Please design the right wall of a small tracked robot's hull. Datum: middle of the hull's underside, x forward, h up. The wall closes x = -67.5 to 67.5 and h = 0 to 41. Floor and front plate end 32.5 mm from the middle; their lower corners are cut at 45 degrees, 7 mm at the nose and 3 at the tail. The track runs 36.1 mm out and can wander 0.9 mm inwards.

Countersunk 2 x 8 screws, head 3.5, enter 6.5 mm deep pilots at (±29.5, 5.1), (61.2, 6.8) and (61.2, 34.2). The first two pilots are in 7.5 mm wide tabs that stand on the floor. The lid's 7.5 mm wide tabs take screws with 3.8 mm heads at (±44, 37.4) and need locating along x.

A motor housing, 16.2 wide and 15.1 high with 1.5 mm cut corners, passes through at x = -56.6, standing on the floor at h = 3. An M3 axle at (45, 11) must shift 2 mm each way. Its inner slider, 14 long and 15.6 high, mustn't turn. The axle carries 9.8 N, 47.1 mm from the hull's middle. Indoors, 25 a year.

The track leaves 3.6 mm outside the floor's edge, and it wanders by 0.9. A 2.5 mm plate keeps 1.1 mm clear and lets the 8 mm screws reach 5.8 mm into their pilots. Their heads sink 0.3 mm below the face, and those of the lid's screws 0.15 mm, out of the track's way.

I print it in PLA on its outer face, so the ribs inside rise without support and no tooling is needed for 25 a year.

The housing's window follows its outline with 0.2 mm of play all round. The axle's slot is 3.3 mm high and 7.3 long, which gives the 2 mm each way. Above it, a rib 1.5 mm deep starts at h = 19. With the floor at 3 it makes a 16 mm channel, so the slider can move but not turn.

Two more ribs stop the lid's tabs along x, 0.2 mm beyond them, with sloped tops that lead the tabs in. A low rib lies just over the floor, between the floor's two screws.

The part in CadQuery (millimetres):

```python
"""Right side plate."""

import cadquery as cq

RIGHT, LEFT = -1, 1
SIDES = (RIGHT, LEFT)
CLEAR_D = 2.5
SIDE_SINK_D = 4.1
FIT = 0.2  # play between prints that push together
PITCH = 12.7
LINKS = 26
TEETH = 10
RUN_LINKS = (LINKS - TEETH) // 2
IDLER_X = 45
SPROCKET_X = IDLER_X - RUN_LINKS * PITCH
HULL_L, HULL_W, HULL_H, AXLE_H = 135, 70, 41, 11
WALL, EDGE = 2.5, 0.7
CHIN, TAIL_CHIN = 7, 3  # the lower corners are cut at 45 degrees
FLOOR_T = 3
SIDE_Y = HULL_W / 2
INNER_Y = SIDE_Y - WALL
TAB_W = 7.5
LID_SCREW_X, LID_SCREW_H = 44, 37.4
FLOOR_SCREW_X, FLOOR_SCREW_H = 29.5, 5.1
FRONT_SCREW_X, FRONT_SCREW_HS = 61.2, (6.8, 34.2)
LEDGE = 1.5
LID_TAB_H, LID_STOP_L, LID_STOP_LEAN = LID_SCREW_H - TAB_W / 2, 2.5, 1.2
MOTOR_W = 12
MOTOR_H = 10
MOUNT_WALL = 2
MOUNT_CORNER = 1.5
MOUNT_AXLE_H = AXLE_H - FLOOR_T
MOUNT_W, MOUNT_H = MOTOR_W + FIT + 2 * MOUNT_WALL, MOUNT_AXLE_H + (MOTOR_H + FIT) / 2 + MOUNT_WALL
AXLE_SLOT_W, TAKE_UP = 3.3, 2  # the axle slides so far each way
SLIDER_HALF_L = 7
SLIDER_HALF_H = AXLE_H - FLOOR_T - FIT
SIDE_SCREWS = [(x, FLOOR_SCREW_H) for x in (-FLOOR_SCREW_X, FLOOR_SCREW_X)], [(FRONT_SCREW_X, h) for h in FRONT_SCREW_HS], [(x, LID_SCREW_H) for x in (-LID_SCREW_X, LID_SCREW_X)]


def mount_outline(grow=0):
    """The section of the motor housing, which stands on its origin."""
    return (
        cq.Sketch()
        .push([(0, MOUNT_H / 2)])
        .rect(MOUNT_W + 2 * grow, MOUNT_H + 2 * grow)
        .reset()
        .vertices()
        .chamfer(MOUNT_CORNER)
        .reset()
    )


outer = cq.Workplane("XZ", origin=(0, -SIDE_Y, 0))
inner = cq.Workplane("XZ", origin=(0, -INNER_Y, 0))

plate = (
    cq.Workplane("XZ", origin=(0, -SIDE_Y, 0))
    .polyline([
        (-HULL_L / 2 + TAIL_CHIN, 0),
        (HULL_L / 2 - CHIN, 0),
        (HULL_L / 2, CHIN),
        (HULL_L / 2, HULL_H),
        (-HULL_L / 2, HULL_H),
        (-HULL_L / 2, TAIL_CHIN),
    ])
    .close()
    .extrude(-WALL)
    .edges("|Y").edges(">Z").fillet(1)
    .faces("<Y").edges().chamfer(EDGE)
)

# ribs on the inside
plate = (
    plate.copyWorkplane(inner)
    .pushPoints([(0, FLOOR_T + LEDGE)])  # lies on the floor between its tabs
    .rect(2 * (FLOOR_SCREW_X - FIT) - TAB_W, 2 * LEDGE - 2 * FIT)
    .extrude(-LEDGE)
    .copyWorkplane(inner)
    .pushPoints([(IDLER_X, AXLE_H + SLIDER_HALF_H + FIT + LEDGE)])  # guides the axle's slider, and keeps it from turning
    .rect(2 * (SLIDER_HALF_L + TAKE_UP), 2 * LEDGE)
    .extrude(-LEDGE)
)
for way in SIDES:  # lead the lid's tabs home, and stop them at their screws
    x, top = LID_SCREW_X + TAB_W / 2 + FIT, HULL_H - EDGE
    corners = [(x, LID_TAB_H), (x + LID_STOP_L, LID_TAB_H), (x + LID_STOP_L, top), (x + LID_STOP_LEAN, top), (x, LID_TAB_H + LEDGE)]
    stop = (
        cq.Workplane("XZ", origin=(0, -INNER_Y, 0))
        .polyline([(way * x, h) for x, h in corners])
        .close()
        .extrude(-LEDGE)
    )
    plate = plate.union(stop)

# for the axle and the motor housing
plate = (
    plate.copyWorkplane(outer)
    .pushPoints([(IDLER_X, AXLE_H)])
    .slot2D(2 * TAKE_UP + AXLE_SLOT_W, AXLE_SLOT_W)
    .cutBlind(-WALL)
    .copyWorkplane(outer)
    .center(SPROCKET_X, FLOOR_T)
    .placeSketch(mount_outline(FIT))
    .cutBlind(-WALL)
)

plate = (
    plate.copyWorkplane(outer)
    .pushPoints([at for row in SIDE_SCREWS for at in row])
    .cskHole(CLEAR_D, SIDE_SINK_D, 90)
)

result = plate
```
